We need the lower shell of a drone's nose. Datum: mid-plane, frame's rear face, seam with the upper shell; x across, f forward, h up.

- Upper shell at the seam: x ±200 to f 199, ±182 at f 225, then a snout, ±80 narrowing to ±47, to f 287. One 2.2 mm screw a side at f 160, h 8 joins its 2.2 mm wall.
- Frame underside, h -1 to -2: M4 at x ±105, f 20 and 65.
- Carried on 2.9 mm tapping screws: lights at x ±150, f 197, h 0; camera at x ±35, f 219, h -8; two modules at x ±15 and ±109, f 113, h -34.
- Leg sockets pass down at x 151 to 189, f 3 to 79, both sides. Their M5 cross bolts, at f 49, h -40, reach from x 147 to 197. The camera, ±25 wide, hangs through from f 205 forward. A 7.5 mm cable leaves rearward at x 126, h -12.

It carries under 1 kg, in sun, spray and 0 to 40 °C. 20,000 a year.

This shell is both a cover and a shelf: lights, camera and modules are screwed to it before the upper shell closes. I mould it in ASA, which stands sunlight, with a 2.2 mm wall.

The floor lies 45 mm below the seam. That leaves the module bosses room for screw holes 8.5 mm deep. Facets and round edges stiffen the thin wall, and its sides are drafted 2° from the seam.

Four hollow towers reach up to the frame and take the M4 screws from below. The leg openings start at x 141.5, about 10 mm inside the sockets, and run out at the back and the sides, so the shell lifts on past the fitted legs. Lower down, their edges clear the ends of the sockets' bolts by about 3 mm. The camera opening is 56 mm wide at the seam. Opening edges lean 3°, where the mould's halves shut on each other.

A rib on each side wall rises into the upper shell and takes its screw. The rear wall is notched for the cable. The shell sheds spray but does not seal these openings.

The part in build123d (millimetres):

```python
"""Chin cover. The nose points to -y: the brief's f is -265 - y, and its h is z - 440."""

import functools
import math
from collections import namedtuple
from build123d import *

SIDES = (-1, 1)
CAST_DRAFT, MOULD_DRAFT, BOSS_DRAFT = 2, 1, 3
SHUT_DRAFT = 3  # the edges of notches lean, where a mould's halves shut on each other
CORNER_R, RIB_ROOT_R = 1.2, 0.8  # inside corners of mouldings: between walls, and at ribs and bosses
CLEAR = {3: 3.4, 4: 4.5, 5: 5.5, 6: 6.6, 8: 9}  # ISO 273 medium
PILOT = 2.3
BOSS_D = 6
WEB_Y = 265
FRONT_Z = 490
End = namedtuple("End", "way z half_h depth splay roll pitch leg_x leg_depth arm fold rake")
FRONT = End(way=-1, z=FRONT_Z, half_h=50, depth=80, splay=7, roll=8.6, pitch=14, leg_x=170, leg_depth=41, arm=785, fold=116, rake=4.5)
Lump = namedtuple("Lump", "outline ends facets radius")
COVER_WALL = 2.2
NOSE_PARTING = 440
TOWER_D = 13
NOSE = Lump([(-200, -230), (-200, -464), (-182, -490), (182, -490), (200, -464), (200, -230)], (395, 566),
            [((0, -488, 517), (0, -1, 1.1)), ((0, -490, 436), (0, -1, -1)), ((0, -470, 417), (0, -1, -3))]
            + [f for s in SIDES for f in (((s * 198, 0, 524), (s, 0, 1)), ((s * 200, 0, 434), (s * 4, 0, -5)), ((s * 190, -474, 516), (s, -0.8, 1.1)))], 6)
SNOUT = Lump([(-80, -400), (-80, -488), (-47, -552), (47, -552), (80, -488), (80, -400)], (408, 569),
             [((0, -549, 524), (0, -3, 2)), ((0, -552, 436), (0, -3, -5))] + [((s * 64, -514, 526), (s * 7, -3, 3)) for s in SIDES], 6)
HUMP = Lump([(-100, -244), (-100, -440), (100, -440), (100, -244)], (520, 610), [((0, -432, 566), (0, -2, 3))] + [((s * 90, 0, 566), (s, 0, 1.1)) for s in SIDES], 10)
CHIN_TOWERS = [(s * 105, y) for s in SIDES for y in (-285, -330)]
NOSE_TAB = (-425, 448)
FORK_NOTCH = (163, -350, 546)
SOCKET_NOTCH = 141.5
LIGHT_SCREW = (150, -462)
SPRAY_NOTCH = (126, 16, 418)
CAMERA_SLOT = (26, -466, 458)
CAMERA_EAR = (35, -484, 432)
MODULE_X = 62
MODULE_Y = -378
MODULE_Z = 406
MODULE_SCREW = 47
X = Vector(1, 0, 0)
Z = Vector(0, 0, 1)
ORIGIN = Vector(0, 0, 0)
CUT = Mode.SUBTRACT
Bore = namedtuple("Bore", "at along d depth kind", defaults=("plain",))  # kind: plain, ream or tap


def tan(angle):
    return math.tan(math.radians(angle))


def point(place, *at):
    return (place * Pos(*at)).position


def way(place, along):
    return point(place, along) - place.position


def facing(at, along):
    return Plane(Vector(at), z_dir=Vector(along)).location


def oblong(width, height, radius=0, at=(0, 0)):
    return [(at[0] + i * width / 2, at[1] + j * height / 2, radius) for i, j in ((-1, -1), (1, -1), (1, 1), (-1, 1))]


def anticlockwise(corners):
    area = sum(a[0] * b[1] - b[0] * a[1] for a, b in zip(corners, corners[1:] + corners[:1]))
    return corners if area > 0 else corners[::-1]


def outline(corners, plane=Plane.XY):
    """A sketch through corners (x, y) or (x, y, radius)."""
    with BuildSketch() as sketch:
        Polygon(*[p[:2] for p in anticlockwise(corners)], align=None)
        for x, y, radius in (p for p in corners if len(p) > 2 and p[2]):
            fillet(sketch.vertices().sort_by_distance((x, y, 0))[0], radius)
    return plane * sketch.face()


def grown(corners, by):
    """The outline moved outward all round."""
    corners, moved = anticlockwise(corners), []
    for before, here, after in zip(corners[-1:] + corners, corners, corners[1:] + corners[:1]):
        a, b = (Vector(here[:2]) - Vector(before[:2])).normalized(), (Vector(after[:2]) - Vector(here[:2])).normalized()
        at = Vector(here[:2]) + (a + b).cross(Z) * (by / (1 + a.dot(b)))
        radius = max(here[2] + by * math.copysign(1, a.cross(b).Z), 0.3) if len(here) > 2 and here[2] else 0
        moved.append((at.X, at.Y, radius))
    return moved


def drafted(corners, start, *ends, draft=MOULD_DRAFT, plane=Plane.XY, radius=0, mode=Mode.ADD):
    """An extrusion that narrows by its draft from the level start to each end; radius rounds the edge there."""
    base = outline(corners, plane.offset(start))
    with BuildPart() as prism:
        for end in ends:
            pull = plane.z_dir * (end - start)
            straight = Solid.extrude(base, pull)
            walls = [f for f in straight.faces() if abs(f.normal_at().dot(plane.z_dir)) < 0.5]
            add(straight.draft(walls, Plane(plane.offset(start).origin, z_dir=pull), draft))
            if radius:
                fillet(prism.faces().sort_by(Axis(ORIGIN, pull))[-1].edges(), radius)
    if mode != Mode.PRIVATE:
        add(prism.part, mode=mode)
    return prism.solid()


def pin(at, along, d, length, draft=0):
    """A round boss or core pin, d across at its start."""
    plane = Plane(Vector(at), z_dir=Vector(along))
    return Solid.make_cone(d / 2, d / 2 - length * tan(draft), length, plane) if draft else Solid.make_cylinder(d / 2, length, plane)


def pilot(at, along, depth):
    """The core pin of a tapping screw's hole."""
    return pin(at, along, PILOT + 0.1, depth, 0.6)


def drill(bores):
    add([pin(Vector(b.at) - Vector(b.along), b.along, b.d, b.depth + 1) for b in bores], mode=CUT)


def faceted(lump, plane, parting, wall=0):
    """A body with flat facets and round edges, drafted both ways from its parting; with wall, the room inside it."""
    facets = [(plane.from_local_coords((0, 0, level)), plane.z_dir * sign) for level, sign in zip(lump.ends, SIDES)] + lump.facets
    with BuildPart() as body:
        drafted(grown(lump.outline, -lump.radius), parting, min(*lump.ends, parting) - 1, max(lump.ends) + 1, draft=CAST_DRAFT, plane=plane)
        for at, normal in facets:
            split(bisect_by=Plane(Vector(at), z_dir=Vector(normal)).offset(-lump.radius), keep=Keep.BOTTOM)
        offset(amount=lump.radius - wall, kind=Kind.ARC)
    return body.part


def flange_z(end, y, side):
    """The height of an end frame's upper (1) or lower (-1) face."""
    return end.z + side * (end.half_h + (abs(y) - WEB_Y) * tan(CAST_DRAFT))


def flange_place(end, x, y, side):
    return Plane((x, y, flange_z(end, y, side)), x_dir=X, z_dir=(0, -end.way * tan(CAST_DRAFT), side)).location


def bores_at(place, spots, d, depth, kind="plain", into=Location()):
    """Holes down the Z of a place, in the coordinates of the piece that stands at into."""
    local = into.inverse() * place
    return [Bore(point(local, *spot), way(local, -Z), d, depth, kind) for spot in spots]


NOSE_END, CHIN_END = (Plane((0, -WEB_Y - 4, NOSE_PARTING), z_dir=(0, -1, s * tan(MOULD_DRAFT))) for s in SIDES)


@functools.cache
def nose_body(wall=0):
    with BuildPart() as body:
        add(faceted(NOSE, Plane.XY, NOSE_PARTING, wall))
        for lump in (HUMP, SNOUT):
            add(faceted(lump, Plane.XY, NOSE_PARTING, wall))
            if not wall:
                fillet(body.edges(Select.NEW), CORNER_R)
    return body.part


def tower_pins(end, spots, side):
    feet = [Vector(x, y, flange_z(end, y, side)) for x, y in spots]
    return [pin(foot + Z * (side * 3), Z * side, TOWER_D - 4, 60, -MOULD_DRAFT) + pin(foot - Z * (side * 0.1), Z * side, CLEAR[4], 4) for foot in feet]


def towers(end, spots, side, skin):
    """Hollow screw towers from a cover's skin to the end frame."""
    for x, y in spots:
        foot = Vector(x, y, flange_z(end, y, side))
        add(pin(foot - Z * side, Z * side, TOWER_D, abs(skin - foot.Z), -MOULD_DRAFT).split(Plane(flange_place(end, x, y, side))))
        fillet(edges(Select.NEW), RIB_ROOT_R)
    add(tower_pins(end, spots, side), mode=CUT)


def bulkhead(end, face, edge, side, wall, notches=()):
    """What lies beyond the inner face of a cover's end wall, which stands from its edge up (1) or down (-1); notches: x, width, level."""
    with BuildPart() as beyond:
        drafted(oblong(500, 80, 0, (0, end.way * (face + wall - 40))), edge, edge + side * 90, draft=-MOULD_DRAFT)
        for x, wide, level in notches:
            drafted(oblong(wide, 200, 0, (x, end.way * face)), edge - side, level, draft=BOSS_DRAFT, mode=CUT)
    return beyond.part


def along_end_wall(candidates, end):
    return candidates.filter_by(lambda edge: end.offset(COVER_WALL).contains(edge @ 0.5, 0.05))


def chin_bulkhead(wall):
    return bulkhead(FRONT, WEB_Y + 4, NOSE_PARTING - 1, -1, wall, [SPRAY_NOTCH])


NOSE_SIDE = NOSE.outline[-1][0] - (NOSE_TAB[1] - NOSE_PARTING) * tan(CAST_DRAFT)
TAB_SEATS = [facing((s * NOSE_SIDE, *NOSE_TAB), (s, 0, tan(CAST_DRAFT))) for s in SIDES]
CHIN_BORES = [b for seat in TAB_SEATS for b in bores_at(seat * Pos(0, 0, -COVER_WALL), [(0, 0)], 1.7, 9)]
CHIN_BOSSES = [(s * x, y, z) for s in SIDES for x, y, z in ((*LIGHT_SCREW, NOSE_PARTING), CAMERA_EAR, (MODULE_X - MODULE_SCREW, MODULE_Y, MODULE_Z), (MODULE_X + MODULE_SCREW, MODULE_Y, MODULE_Z))]


def chin_openings():
    """Room for the leg sockets and the camera."""
    cutter = lambda corners: drafted(corners, NOSE_PARTING + 1, NOSE.ends[0] - 5, draft=SHUT_DRAFT, mode=Mode.PRIVATE)
    front = FORK_NOTCH[1] - (FORK_NOTCH[2] - NOSE_PARTING) * tan(SHUT_DRAFT)
    return [cutter(oblong(76, 140, 8, (s * (SOCKET_NOTCH + 38), front + 70))) for s in SIDES] + [cutter(oblong(2 * CAMERA_SLOT[0] + 4, 100, 4, (0, CAMERA_SLOT[1] - 50)))]


@functools.cache
def chin_moulding():
    inside = nose_body(COVER_WALL / 2)
    with BuildPart() as shell:
        add(nose_body())
        add(nose_body(COVER_WALL) - chin_bulkhead(COVER_WALL), mode=CUT)
        split(bisect_by=Plane.XY.offset(NOSE_PARTING), keep=Keep.BOTTOM)
        split(bisect_by=CHIN_END)
        add(chin_openings(), mode=CUT)
        fillet(along_end_wall(shell.edges(), CHIN_END).sort_by(Axis.Z)[0], CORNER_R)
        towers(FRONT, CHIN_TOWERS, -1, NOSE.ends[0])
        add([pin(at, -Z, BOSS_D, 45, -0.6) & inside for at in CHIN_BOSSES])
        fillet(shell.edges(Select.NEW).filter_by_position(Axis.Z, NOSE.ends[0], NOSE_PARTING - 1), RIB_ROOT_R)
        add([pilot(at, -Z, 8.5) for at in CHIN_BOSSES], mode=CUT)
        for side in SIDES:  # a rib on each wall rises into the upper shell and takes its screw
            x = NOSE_SIDE - COVER_WALL - 0.3
            for middle, top in ((x - 3.5, NOSE_TAB[1] + 3), (x - 1, NOSE_PARTING - 0.5)):
                add(drafted(oblong(7, 4, 0, (side * middle, NOSE_TAB[0])), top, 412, draft=-0.55, mode=Mode.PRIVATE) & inside)
    return shell.part


with BuildPart() as shell:
    add(chin_moulding())
    drill(CHIN_BORES)

result = shell.part
```
